A floor-cleaning robot's frame needs its left side wall, 3,000 a year. It joins a front bulkhead, a tank shelf and a rear plate, and carries half of about 660 N of tanks and water, plus a share of 600 N on the handle. Measure x from the centreline, y rearward and z from the floor. The shelf, top at z 410, reaches x 206 only from y -222 to 8; behind that it is cut back to x 123, for a tank's sump. The bulkhead closes the wall's front end, and the rear plate its rear end from z 410 to 470 only, with inner faces at y -222 and 200. The base plate's top is z 140, with M8 threads at x 229, y -195, -80 and 178. A 170 mm wheel turns between x 219 and 269 about y 66, z 85. A top plate, rising 16 degrees to the rear, is screwed down with M5 at x 227, (y, z) = (-36, 884) and (43, 906). A rear shell is screwed on at (226, 131, 785), along a line that rises 17 degrees. Fitters must reach through the wall near y -120, z 340 to the brush motors, whose tops lie behind it at y -160, z 290. A pump, a valve, a speaker and five posts for the covers are screwed on outside; the rear lift actuator's pin, at y 200, z 383, needs a way in past the wall's rear edge; 20 mm tank drains leave at (y, z) = (-48, 446) and (58, 407).

I make the wall from one 5 mm sheet of S235, laser-cut and folded, because every flange folded from it saves a bracket and a weld. All flanges turn outward and leave the inner face flat for the tanks and the cross plates.

Two feet stand on the base plate. They stop at y -17 and start again at y 149, since the wheel turns in between, only 8 mm outside the wall. A sloping flange at the top carries the top plate and has its M5 threads; a small tab, square to the 17 degree line, takes the rear shell's screw.

A window of 150 × 116 with 20 mm corners lets a hand through to the brush motors. Pump, valve, speaker and cover posts screw into M4 and M5 threads, which 5 mm of steel holds without nuts. Two 32 mm holes near the shelf let the tanks' drains out. A notch in the rear edge, 14 mm deep and 30 high, lets the actuator's pin in. The sheet narrows toward the top, where it carries only the plate and the shell.

CAD program (FreeCAD, mm):

```python
"""Left wall."""

import math
import FreeCAD as App
import Part
from FreeCAD import Vector

SIDES = (1, -1)  # left, right
LEFT = Vector(1, 0, 0)
BACK = Vector(0, 1, 0)
UP = Vector(0, 0, 1)
CLEAR = {3: 3.4, 4: 4.5, 5: 5.5, 6: 6.6, 8: 9}  # clearance holes, ISO 273 medium
RIM_Z = 946
RIM_TILT = 16
RIM = App.Placement(Vector(0, 0, RIM_Z), App.Rotation(LEFT, RIM_TILT))
REAR_PULL = RIM_TILT + 1  # the rear shell leaves its mould at this slope, which gives its rim draft
REAR_SEAT = App.Placement(Vector(0, 131, 785), App.Rotation(LEFT, REAR_PULL))
REAR_BOSS_X, REAR_BOSS_TAB = 226, (26, 18)  # its two bosses are screwed to tabs of the walls; a tab's height and reach
RESTS = [(0, 794, 50), (0, 606, 72), (74, 205, 80)]
PANEL_WELLS = [(-171, 214), (-18, 558)]
CHASSIS_Z, CHASSIS_T, WALL_T, SHELF_T = 128, 12, 5, 6
CHASSIS_TOP = CHASSIS_Z + CHASSIS_T
ARCH_FRONT = -17
ARCH_REAR = 149
WALL_X, FOOT_X, FOOT_BOLTS = 206, 241, [(229, -195), (229, -80), (229, 178)]
BULKHEAD_Y, REAR_PLATE_Y, SHELF_Z = -222, 200, 410  # their faces toward the tanks
WALL_FACE = WALL_X + WALL_T
SHELF_FACE = SHELF_Z - SHELF_T
WALL_WINDOW = (-120, 339, 150, 116, 20)  # y, z, length, height, corner radius: the way in to the brush deck
TOP_PLATE_Z = -44
TOP_PLATE_T = 6
TOP_FLANGE, TOP_SCREWS = (-72, 50), [(227, -52), (227, 30)]
CLEVIS_RISE = 21
DRAINS = [(-48, 446), (58, 407)]
DRAIN_SPIGOT = 20
SIDE_UNITS = {
    "Feed pump": (-1, 128, 290, 52, 130, 46),
    "Recycling pump": (1, 128, 290, 52, 130, 46),
    "Feed valve": (-1, -20, 252, 44, 56, 40),
    "Dosing unit": (-1, 74, 555, 100, 170, 42),
    "Drain valve": (1, 5, 238, 136, 50, 40),
    "Pressure switch": (-1, -150, 470, 30, 36, 22),
    "Speaker": (1, -130, 500, 44, 44, 24),
}


def oblong(length, width, radius=None, at=(0, 0)):
    """Corners of a rounded rectangle; without a radius, of a slot."""
    r = width / 2 if radius is None else radius
    return [(at[0] + i * length / 2, at[1] + j * width / 2, r) for i, j in ((1, -1), (1, 1), (-1, 1), (-1, -1))]


def corners(points):
    """Each corner (x, y, radius) of a closed outline as place, way in, way out and radius."""
    spots = [Vector(p[0], p[1], 0) for p in points]
    for k, (p, here) in enumerate(zip(points, spots)):
        yield here, (here - spots[k - 1]).normalize(), (spots[(k + 1) % len(spots)] - here).normalize(), sum(p[2:])


def strokes(points):
    """The lines and corner arcs of an outline, in order."""
    turns, edges = [], []
    for here, a, b, r in corners(points):
        if r:
            half = a.getAngle(b) / 2
            reach = r * math.tan(half)
            crown = here + (b - a).normalize() * (r / math.cos(half) - r)
            turns.append((here - a * reach, crown, here + b * reach))
        else:
            turns.append((here, None, here))
    for (start, crown, end), (ahead, _, _) in zip(turns, turns[1:] + turns[:1]):
        if crown is not None:
            edges.append(Part.Arc(start, crown, end).toShape())
        if (ahead - end).Length > 1e-4:
            edges.append(Part.LineSegment(end, ahead).toShape())
    return edges


def outline(points):
    return Part.Face(Part.Wire(strokes(points)))


def prism(place, points, start, end):
    """The outline drawn in the XY plane of this placement, extruded along its z."""
    profile = outline(points).translated(Vector(0, 0, start))
    return profile.extrude(Vector(0, 0, end - start)).transformed(place.toMatrix())


def fold(place, a, b, out, t=WALL_T):
    """A flange bent at a radius of one thickness from a sheet whose outer face is the YZ plane of this placement and whose edge is its y axis.
    It runs from a to b along the edge and reaches out beyond the bend."""
    edge = Part.Face(Part.makePolygon([Vector(0, a, 0), Vector(0, b, 0), Vector(-t, b, 0), Vector(-t, a, 0), Vector(0, a, 0)]))
    bent = edge.revolve(Vector(t, 0, 0), Vector(0, 1, 0), 90).transformed(place.toMatrix())
    leg = [(t, a), (t + out, a, 6), (t + out, b, 6), (t, b)]
    return bent.fuse(prism(place, leg, t, 2 * t))


def grid(dx, dy, at=(0, 0)):
    return [(at[0] + i * dx / 2, at[1] + j * dy / 2) for i in SIDES for j in SIDES]


def unit_screws(a, b, length, height):
    """The screws in the feet of a unit whose middle is at (a, b): four in a large one, else two."""
    return grid(length + 12, height - 24, (a, b)) if height > 90 else [(a + k * (length / 2 + 6), b) for k in SIDES]


def hole(radius, at, way, depth=6):
    """A drill that reaches this deep to both sides of a point."""
    return Part.makeCylinder(radius, 2 * depth, at - way * depth, way)


def on(place, y, z, r=0):
    p = place.multVec(Vector(0, y, z))
    return (p.y, p.z, r)


side = 1

under, (start, end), (high, out_tab) = TOP_PLATE_Z - TOP_PLATE_T, TOP_FLANGE, REAR_BOSS_TAB
root, neck, pin_z, bend = CHASSIS_TOP + 2 * WALL_T, under - 2 * WALL_T, SHELF_FACE - CLEVIS_RISE, -2 * WALL_T
arch = [(ARCH_FRONT, root), (ARCH_FRONT, root + WALL_T, 3), (ARCH_REAR, root + WALL_T, 3), (ARCH_REAR, root)]
notch = [(REAR_PLATE_Y, pin_z - 16, 4), (REAR_PLATE_Y - 14, pin_z - 16, 5), (REAR_PLATE_Y - 14, pin_z + 14, 5), (REAR_PLATE_Y, pin_z + 14, 4)]  # way for the rear actuator's pin
tab = [on(REAR_SEAT, bend - 6, -high / 2 - 20, 15), on(REAR_SEAT, bend - 6, -high / 2, 3), on(REAR_SEAT, bend, -high / 2), on(REAR_SEAT, bend, high / 2), on(REAR_SEAT, bend - 6, high / 2, 3)]
top = [on(RIM, end, neck), on(RIM, start, neck), on(RIM, start, neck - 12, 5)]
plate = [(BULKHEAD_Y, root), *arch, (REAR_PLATE_Y, root), *notch, (REAR_PLATE_Y, 470, 30), (165, 680, 100), *tab, *top, (-150, 800, 40), (BULKHEAD_Y, 560, 60)]
out = FOOT_X - WALL_X - 2 * WALL_T
face = App.Placement(Vector(WALL_FACE, 0, 0), App.Rotation(Vector(1, 1, 1), 120))  # x to the back, y up, z to the left

foot_edge = App.Placement(Vector(WALL_FACE, 0, root), App.Rotation(LEFT, 180))
top_edge = RIM * App.Placement(Vector(WALL_FACE, 0, neck), App.Rotation())
tab_edge = REAR_SEAT * App.Placement(Vector(WALL_FACE, bend, 0), App.Rotation(LEFT, -90))
flanges = [fold(foot_edge, -a, -b, out) for a, b in ((BULKHEAD_Y, ARCH_FRONT), (ARCH_REAR, REAR_PLATE_Y))]
flanges.append(fold(top_edge, start, end, out - 3))
flanges.append(fold(tab_edge, -high / 2, high / 2, out_tab))
wall = prism(face, plate, -WALL_T, 0).fuse(flanges).removeSplitter()

cuts = [prism(face, oblong(*WALL_WINDOW[2:], WALL_WINDOW[:2]), -8, 8)]
cuts += [hole(CLEAR[8] / 2, Vector(x, y, CHASSIS_TOP), UP) for x, y in FOOT_BOLTS]
cuts += [hole(2.5, RIM.multVec(Vector(x, y, under)), RIM.Rotation.multVec(UP)) for x, y in TOP_SCREWS]  # M5
cuts.append(hole(CLEAR[4] / 2, REAR_SEAT.multVec(Vector(REAR_BOSS_X, 0, 0)), REAR_SEAT.Rotation.multVec(BACK)))
cuts += [hole(2.5, Vector(WALL_FACE, y, z), LEFT) for y, z in PANEL_WELLS]  # M5
screws = [p for s, *unit in SIDE_UNITS.values() if s == side for p in unit_screws(*unit[:4])] + [(y, z) for y, z, _ in RESTS]
cuts += [hole(2, Vector(WALL_FACE, y, z), LEFT) for y, z in screws]  # M4
cuts += [hole(DRAIN_SPIGOT / 2 + 6, Vector(WALL_FACE, y, z), LEFT) for y, z in DRAINS]

result = wall.cut(cuts)
Part.show(result)
```
